Label liner, up to 100 mm wide, is pulled through a labeling head by a driven shaft whose plain steel middle is 36 mm in diameter and 130 mm long, between side plates 138 mm apart. Design the gripping surface for that shaft. Two free-running 30 mm aluminium rollers close on it from opposite sides. Shut, their axes are 39.5 and 39.8 mm from the shaft's axis; the nearer one must grip, the other must slip first. The liner runs at up to 333 mm/s in starts and stops, and the drive can put 5.6 N m into the shaft. Dust and traces of label adhesive are normal. 120 a year.

Grip at two different strengths from one surface calls for something soft, pressed to two depths. With an outside diameter of 50 mm, a 30 mm roller would just touch at 40 mm between axes. The two rollers therefore sink in by 0.5 and 0.2 mm, and the deeper one holds harder.

The sleeve is NBR of 60 Shore A, cut to 130 mm from ground roller tube. Ground tube comes round and to size, so 120 pieces a year need no mould. The wall is almost 7 mm, so the deeper nip compresses it by only 7 percent.

The bore is 36.1 mm, which leaves a 0.05 mm glue film on the shaft. At full drive torque the bond carries 5,600/18 = 311 N over 14,700 mm², or 0.02 MPa, so it needs no key. The length leaves 4 mm to each side plate and covers the widest liner.

The part in CadQuery (millimetres):

```python
"""Traction sleeve."""

import cadquery as cq

TRACTION_D = 50
TRACTION_CORE = 36
TRACTION_FACE = 130

result = (
    cq.Workplane("XY")
    .circle(TRACTION_D / 2)
    .circle(TRACTION_CORE / 2 + 0.05)
    .extrude(TRACTION_FACE)
)
```
